This piece closes the back of a robot's cable cover, where a 19 mm harness passes from a fixed duct into a turning shoulder hub. From the hub's axis, x forward and z up, the duct's centre is at (-280, -175) mm; its gasketed face has a 62 mm square opening and six M6 threads at radius 62, at 60, 125, 180, 235, 290 and 355°, the cover reaching only the middle four. A rubber lip on the hub rubs on the back at about 272 mm diameter; the cover's flange follows radius 150 about the hub and 72 about the duct, joined by tangents, with M5 screws at radius 144 at -52, -10, 32, 74 and 116°, and at 1/6, 1/2 and 5/6 between radius 144 and the duct's 66, at -72° and 136°, while a harness clip needs an M6 screw at (-77, -60), in splash, 200 times a year.

The piece must be a flat running face for the lip and an anchor for the cover's screws. I take 4 mm S235 plate, laser-cut, tapped and painted: it gives the M5 screws five full pitches without nuts.

The outline follows the cover's flange. Round the hub I open only 150 mm, which passes the harness and leaves a flat ring well inside and outside the 272 mm lip track. The M5 holes at radius 144 stay outside that track.

At the duct the opening is 86 mm square with 34 mm corners. Its cut edge thus stands 12 mm back from the 62 mm duct on each side, and the harness cannot chafe on steel.

All six duct screws get 6.6 mm holes. The two that the cover does not reach hold the floor alone, so the duct's gasket is pressed all round. The clip's M6 thread lies 22 mm outside the hub opening.

CAD program (build123d, mm):

```python
"""Cover floor.

Drawn flat: x is forward, and y is the brief's z. The hub's axis stands at (150, 565).
The face at z = 0 looks into the cover; the lip rubs on the one at z = 4.
"""

import math
from collections import namedtuple
from build123d import *

X, Y, Z = Vector(1, 0, 0), Vector(0, 1, 0), Vector(0, 0, 1)
CENTRE = [(0, 0)]
Cut = namedtuple("Cut", "name kind points way d depth", defaults=(0, 0))  # way: out of the face


def polar(d, angles, at=(0, 0)):
    """Points on a circle: at the given angles, or so many evenly spaced, astride the axes."""
    if isinstance(angles, int):
        angles = [(k + 0.5) * 360 / angles for k in range(angles)]
    return [(at[0] + d / 2 * math.cos(math.radians(a)), at[1] + d / 2 * math.sin(math.radians(a))) for a in angles]


def rect(u0, u1, v0, v1):
    return [(u0, v0), (u1, v0), (u1, v1), (u0, v1)]


def square(size, at=(0, 0)):
    return rect(at[0] - size / 2, at[0] + size / 2, at[1] - size / 2, at[1] + size / 2)


def along(outline, counts):
    """Screw places on an outline: so many evenly spread on each side."""
    return [(a[0] + (b[0] - a[0]) * (k + 0.5) / n, a[1] + (b[1] - a[1]) * (k + 0.5) / n)
            for a, b, n in zip(outline, outline[1:] + outline[:1], counts) for k in range(n)]


def plane(axis, level=0):
    """The sketch plane across an axis. Its coordinates are (y, z), (x, z) or (x, y)."""
    if isinstance(axis, Plane):
        return axis.offset(level)
    return {"x": Plane.YZ.offset(level), "y": Plane.XZ.offset(-level), "z": Plane.XY.offset(level)}[axis]


def on(axis, level, points=CENTRE):
    face = plane(axis, level)
    return [face.origin + face.x_dir * u + face.y_dir * v for u, v in points]


SHOULDER_OUT = 150
SHOULDER_H = 565
J2_AT = (SHOULDER_OUT, SHOULDER_H)
PITCH = {3: 0.5, 4: 0.7, 5: 0.8, 6: 1, 8: 1.25, 10: 1.5, 12: 1.75, 16: 1.5, 20: 2.5}  # M16 is the fine thread of connectors
TAP_DRILL = {3: 2.5, 4: 3.3, 5: 4.2, 6: 5, 8: 6.8, 10: 8.5, 12: 10.2, 20: 17.5}
CLEAR = {3: 3.4, 4: 4.5, 5: 5.5, 6: 6.6, 8: 9, 10: 11, 12: 13.5, 20: 24}
TAP_RUN_OUT, DRILL_POINT = 2, 140  # pitches of core hole under a thread; degrees
LEAD_IN = 0.5
CLIP_TAB = 11
ARM_BUNDLE_D = 19
GASKET_GAP = 1.6
DUCT_AT = (-130, 390)
DUCT_BORE = 62
DUCT_END = 266
DUCT_FLANGE_D = 144
DUCT_HOLES = polar(124, (125, 180, 235, 290, 355, 60), DUCT_AT)
TRAY_FLANGE_R, TRAY_FLOOR_T, TRAY_FLOOR_HOLE = 150, 4, 150
DUCT_RELIEF = 12  # the floor's cut edge stands back from the duct, so the harness lies on the gasket
TRAY_FLOOR = DUCT_END + GASKET_GAP + TRAY_FLOOR_T  # the face of the floor that looks into the cover
TRAY_SIDES = [(polar(2 * TRAY_FLANGE_R - 12, [angle], J2_AT)[0], polar(DUCT_FLANGE_D - 12, [angle], DUCT_AT)[0]) for angle in (-72, 136)]
TRAY_SCREWS = polar(2 * TRAY_FLANGE_R - 12, range(-52, 117, 42), J2_AT) + [p for side in TRAY_SIDES for p in along(side, [3])]
TRAY_CLIP_ANGLE = 40
TRAY_CLIP_BACK = 95
TRAY_WAY = Vector(math.sin(math.radians(TRAY_CLIP_ANGLE)), 0, math.cos(math.radians(TRAY_CLIP_ANGLE)))
TRAY_CLIP = Vector(SHOULDER_OUT, TRAY_FLOOR, SHOULDER_H) - TRAY_WAY * TRAY_CLIP_BACK + TRAY_WAY.cross(Y) * (ARM_BUNDLE_D / 2 + CLIP_TAB)
TRAY_FLOOR_CUTS = [Cut("cover threads", "tap", on("z", 0, TRAY_SCREWS), -Z, 5, 6), Cut("clip thread", "tap", on("z", 0, [(TRAY_CLIP.X, TRAY_CLIP.Z)]), -Z, 6, 7)]


def outline_sketch(where, outline, corner=0):
    with BuildSketch(where) as sketch:
        Polygon(*outline, align=None)
        if corner:
            fillet(sketch.vertices(), corner)
    return sketch.sketch


def raise_to(sketch, axis, start, end, taper=0, mode=Mode.ADD):
    way = plane(axis, end).origin - plane(axis, start).origin
    extrude(sketch, way.length, dir=way.normalized(), taper=taper, mode=mode)


def slab(axis, outline, start, end, corner=0, mode=Mode.ADD):
    """An outline with round corners, extruded along an axis."""
    raise_to(outline_sketch(plane(axis, start), outline, corner), axis, start, end, mode=mode)


def discs(axis, d, start, end, points=CENTRE, mode=Mode.ADD):
    with BuildSketch(plane(axis, start)) as sketch:
        with Locations(*points):
            Circle(d / 2)
    raise_to(sketch.sketch, axis, start, end, mode=mode)


def spun(axis, profile, at=(0, 0), corner=0, mode=Mode.ADD):
    """A closed profile of (diameter, level), revolved about an axis."""
    origin, way = on(axis, 0, [at])[0], {"x": X, "y": Y, "z": Z}[axis]
    out = -Y if axis == "z" else -Z
    with BuildSketch(Plane(origin, out, out.cross(way))) as sketch:
        Polygon(*[(d / 2, level) for d, level in profile], align=None)
        if corner:
            fillet([v for v in sketch.vertices() if v.X > 0.01], corner)
    revolve(sketch.sketch, Axis(origin, way), mode=mode)


def hole_profile(cut):
    """(diameter, level) of a machined hole whose mouth is at level 0."""
    d, depth = cut.d, cut.depth
    point = lambda drill: drill / 2 / math.tan(math.radians(DRILL_POINT / 2))
    if cut.kind == "seat":
        return [(d + 2 * LEAD_IN, 0), (d, -LEAD_IN), (d, -depth), (0, -depth)]
    if cut.kind == "drill":
        return [(d, 0), (d, -depth), (0, -depth - point(d))]
    if cut.kind in ("tap", "ream"):
        core, deep = (TAP_DRILL[d], depth + TAP_RUN_OUT * PITCH[d]) if cut.kind == "tap" else (d - 0.2, depth + 1)
        return [(d, 0), (d, -depth), (core, -depth), (core, -deep), (0, -deep - point(core))]
    return [(d, 0), (d, -depth), (0, -depth)]


def hole_pattern(cut):
    with BuildPart() as hole:
        spun("z", [(0, 0), *hole_profile(cut)])
    return [Plane(p, z_dir=cut.way).location * hole.solid() for p in cut.points]


def machine(cuts):
    """Seats, bores, holes and threads, each as a pattern. Milled faces are drawn at their finished level."""
    holes = [hole for cut in cuts if cut.kind != "face" for hole in hole_pattern(cut)]
    if holes:
        add(holes, mode=Mode.SUBTRACT)


def link_sketch(where, a, a_r, b, b_r):
    """Two circles and the tangents between them."""
    heading = math.degrees(math.atan2(b[1] - a[1], b[0] - a[0]))
    spread = math.degrees(math.acos((a_r - b_r) / math.dist(a, b)))
    first = polar(2 * a_r, (heading + spread, heading + 180, heading - spread), a)
    second = polar(2 * b_r, (heading - spread, heading, heading + spread), b)
    with BuildSketch(where) as sketch:
        with BuildLine():
            ThreePointArc(*first)
            Line(first[2], second[0])
            ThreePointArc(*second)
            Line(second[2], first[0])
        make_face()
    return sketch.sketch


def tray_outline(where):
    return link_sketch(where, J2_AT, TRAY_FLANGE_R, DUCT_AT, DUCT_FLANGE_D / 2)


def cover_floor_blank():
    with BuildPart() as part:
        extrude(tray_outline(Plane.XY), TRAY_FLOOR_T)
        discs("z", TRAY_FLOOR_HOLE, 0, TRAY_FLOOR_T, [J2_AT], Mode.SUBTRACT)
        slab("z", square(DUCT_BORE + 2 * DUCT_RELIEF, DUCT_AT), 0, TRAY_FLOOR_T, 34, Mode.SUBTRACT)
        discs("z", CLEAR[6], 0, TRAY_FLOOR_T, DUCT_HOLES, Mode.SUBTRACT)
    return part.part


casting = cover_floor_blank()
cuts = TRAY_FLOOR_CUTS

with BuildPart() as part:
    add(casting)
    machine(cuts)

result = part.part
```
